We need the floor of a small indoor robot car, 2,000 a year, which joins two side walls and carries the electronics. Measure x from the centreline, y back from the deck's front edge and z up from the floor's underside. The walls' inner faces stand at x = ±51 and they are 2 mm thick. The lower edge of their nose rises forward at 45 degrees from y = 11.5, z = 0. They take M3 screws at y = 59, 169 and 273, z = 19, have 14 x 12 mm ports at y = 71, z = 15.5, and rest on the floor through 12.3 mm notches at y = 26 and 229, which must set the axles level. Motors 33 mm across fill the width there, axes at z = 19. A board sits on M3 posts, 76 x 56 mm apart, round y = 86. A 150 g pack, 70 x 55.3 mm, lies round x = 4.5, y = 161 under two 12 mm straps, with 2 mm of foam at each end. At the rear, y = 293 and below z = 55, go a 19.2 x 13 mm switch (z = 41) and an M12 charge socket with flats (z = 17).

The motors' undersides are at z = 2.5, so a 1.5 mm floor leaves them 1 mm. I laser-cut aluminium 5052, fold it and anodise it black.

The level of the axles mustn't depend on a bend. So two flat tongues a side, 12 mm wide, run out to x = ±53 and the wall notches rest on them. Side flanges 26 mm high take the wall screws, through self-clinching nuts pressed into 4.2 mm holes, and are cut out at the ports. They stop 5.5 mm or more short of the motors.

Two tabs, 28 mm wide and 16 mm high, are bent up out of the floor to stop the pack. Their faces stand 37 mm from its middle, which leaves the 2 mm for foam. Each has relief slots beside its bend. Slots next to the pack pass the straps.

The rear folds up into a 54 mm panel. Its socket hole has two flats, 11.2 mm apart, so the socket can't turn. The front ends in a 45 degree lip. An opening behind the rear motors and two 5 mm panel holes complete it.

The part in CadQuery (millimetres):

```python
"""Floor tray. Its underside lies on z = 0."""

import math
import cadquery as cq

WHEEL_R = 30
FRONT_AXLE, REAR_AXLE = 26, 229
BODY_W = 106
BELLY = 11  # from the ground up to the underside of tray and walls; the names in _Z count from the ground too
SHEET, BEND_R = 1.5, 1.5  # deck and tray
BEND_OUT = SHEET + BEND_R
K_FACTOR = 0.38  # where a bend's neutral layer lies
DECK_L = 298
DECK_CLIP = (4, 5)  # rear corners, across and along
CUT_R = 0.5  # corners of the openings
TAB_CORNER = 3
WALL_T = 2
WALL_IN = BODY_W / 2 - WALL_T
WALL_END = DECK_L - DECK_CLIP[1]
NOSE_Y = -14.5
NOSE_Z = 37
CHIN_Y = NOSE_Y + NOSE_Z - BELLY  # the nose's lower edge runs back at 45 degrees
WALL_SCREW_YS, WALL_SCREW_Z = (59, 169, 273), WHEEL_R
CLINCH_SHANK = 4.2
TONGUE_W = 12
TONGUE_LEAD = 0.5
PORT_Y, PORT_Z, PORT = 71, 26.5, (14, 12)  # through wall and tray: left for a straight USB mini-B plug (10.6 x 8.5), right for the radio's lead
TRAY_W = 2 * (WALL_IN - BEND_OUT)
LIP_ANGLE, LIP_L = 45, 10.5
TRAY_FRONT = CHIN_Y + BEND_OUT * math.tan(math.radians(LIP_ANGLE / 2))
TRAY_REAR = WALL_END - BEND_OUT
RAILS, RAIL_H = [(48, 207), (254, 287)], 26  # side flanges from and to; they stop short of the motors
PANEL_H = 54  # rear panel
PANEL_HOLE_X, PANEL_HOLE_Z, PANEL_HOLE_D = 18.5, 39.5, 5
HATCH_Y, HATCH = 275.5, (76, 15)  # opening behind the rear motors
SWITCH_Z = 52
SWITCH_CUT = (19.2, 13)
JACK_Z = 28
JACK_D = 12
JACK_FLATS = 11
CELL_D, CELL_PITCH, PACK_L = 18.5, 18.4, 70  # three 18650 cells in a sleeve
PACK_X, PACK_Y = 4.5, 161
PACK_W = 2 * CELL_PITCH + CELL_D
PAD = (24, 2, 9)
STOP_W, STOP_H, STOP_GAP = 28, 16, 2  # two tabs of the tray stop the pack lengthwise; each is cut free by a gap
STOP_FOOT = PACK_L / 2 + PAD[1] - BEND_R  # from the pack's middle to the start of a tab's bend
STOP_BLANK = STOP_H - BEND_OUT + math.pi / 2 * (BEND_R + K_FACTOR * SHEET)
STRAP_PITCH = 36
STRAP_SLOT = (3, 14)
BOARD_Y = 86
BOARD_HOLES = (76, 56)
SIDES = (-1, 1)


def bend(at, out, width, angle, leg):
    """A sheet that leaves the tray at `at` along `out`, turns up by angle and runs on for leg."""

    def on_arc(radius, degrees):
        a = math.radians(degrees)
        return (radius * math.sin(a), BEND_OUT - radius * math.cos(a))

    run = (leg * math.cos(math.radians(angle)), leg * math.sin(math.radians(angle)))
    inner_end = on_arc(BEND_R, angle)
    plane = cq.Plane(origin=at, xDir=out, normal=cq.Vector(*out).cross(cq.Vector(0, 0, 1)))
    return (
        cq.Workplane(plane)
        .moveTo(0, 0)
        .threePointArc(on_arc(BEND_OUT, angle / 2), on_arc(BEND_OUT, angle))
        .line(*run)
        .lineTo(inner_end[0] + run[0], inner_end[1] + run[1])
        .lineTo(*inner_end)
        .threePointArc(on_arc(BEND_R, angle / 2), (0, SHEET))
        .close()
        .extrude(width / 2, both=True)
    )


def tray_openings():
    hatch = cq.Workplane("XY").center(0, HATCH_Y).rect(*HATCH).extrude(SHEET).edges("|Z").fillet(3)
    board_holes = cq.Workplane("XY").center(0, BOARD_Y).rarray(*BOARD_HOLES, 2, 2).circle(CLINCH_SHANK / 2).extrude(SHEET)
    strap_slots = (
        cq.Workplane("XY")
        .center(PACK_X, PACK_Y)
        .rarray(PACK_W + STRAP_SLOT[0], STRAP_PITCH, 2, 2)
        .rect(*STRAP_SLOT)
        .extrude(SHEET)
        .edges("|Z")
        .fillet(CUT_R)
    )
    # the windows out of which the pack's stops are bent, with a relief on both sides of each bend
    window_l = STOP_BLANK + STOP_GAP
    windows = (
        cq.Workplane("XY")
        .center(PACK_X, PACK_Y)
        .pushPoints([(0, end * (STOP_FOOT + window_l / 2)) for end in SIDES])
        .rect(STOP_W + 2 * STOP_GAP, window_l)
        .extrude(SHEET)
    )
    reliefs = (
        cq.Workplane("XY")
        .center(PACK_X, PACK_Y)
        .rarray(STOP_W + STOP_GAP, 2 * STOP_FOOT, 2, 2)
        .slot2D(2 * STOP_GAP, STOP_GAP, 90)
        .extrude(SHEET)
    )
    return [hatch, board_holes, strap_slots, windows, reliefs]


def tray_tongues():
    return (
        cq.Workplane("XY")
        .pushPoints([(0, FRONT_AXLE), (0, REAR_AXLE)])
        .rect(BODY_W, TONGUE_W)
        .extrude(SHEET)
        .edges("|Z")
        .fillet(TONGUE_LEAD)
    )


def panel_openings():
    """The rear panel's cut-outs: x across, y the height above the ground, which lies BELLY under the tray."""
    ground = (0, WALL_END, -BELLY)
    holes = (
        cq.Workplane("XZ", origin=ground)
        .pushPoints([(side * PANEL_HOLE_X, PANEL_HOLE_Z) for side in SIDES])
        .circle(PANEL_HOLE_D / 2)
        .extrude(SHEET)
    )
    # two flats keep the socket from turning
    flats = cq.Workplane("XZ", origin=ground).center(0, JACK_Z).rect(2 * JACK_D, JACK_FLATS + 0.2).extrude(SHEET)
    jack = cq.Workplane("XZ", origin=ground).center(0, JACK_Z).circle(JACK_D / 2 + 0.1).extrude(SHEET).intersect(flats)
    switch = cq.Workplane("XZ", origin=ground).center(0, SWITCH_Z).rect(*SWITCH_CUT).extrude(SHEET)
    return [holes, jack, switch]


tray = (
    cq.Workplane("XY")
    .center(0, (TRAY_FRONT + TRAY_REAR) / 2)
    .rect(TRAY_W, TRAY_REAR - TRAY_FRONT)
    .extrude(SHEET)
    .union(tray_tongues())
)
for opening in tray_openings():
    tray = tray.cut(opening)

for end in SIDES:
    tray = tray.union(bend((PACK_X, PACK_Y + end * STOP_FOOT, 0), (0, end, 0), STOP_W, 90, STOP_H - BEND_OUT))
tray = tray.edges("|Y").edges(">Z").fillet(TAB_CORNER)

tray = tray.union(bend((0, TRAY_FRONT, 0), (0, -1, 0), TRAY_W, LIP_ANGLE, LIP_L))
tray = tray.union(bend((0, TRAY_REAR, 0), (0, 1, 0), TRAY_W, 90, PANEL_H - BEND_OUT))
for side in SIDES:
    for start, end in RAILS:
        tray = tray.union(bend((side * TRAY_W / 2, (start + end) / 2, 0), (side, 0, 0), end - start, 90, RAIL_H - BEND_OUT))
tray = tray.edges("|X").filter(lambda e: abs(e.Center().z - RAIL_H) < 0.1).fillet(TAB_CORNER)
tray = tray.edges("|Y").edges(">Z").fillet(TAB_CORNER)

wall_screws = (
    cq.Workplane("YZ", origin=(-WALL_IN, 0, 0))
    .pushPoints([(y, WALL_SCREW_Z - BELLY) for y in WALL_SCREW_YS])
    .circle(CLINCH_SHANK / 2)
    .extrude(2 * WALL_IN)
)
port = cq.Workplane("XY").box(2 * WALL_IN, *PORT).edges("|X").fillet(WALL_T).translate((0, PORT_Y, PORT_Z - BELLY))
tray = tray.cut(wall_screws).cut(port)
for opening in panel_openings():
    tray = tray.cut(opening)

result = tray
```
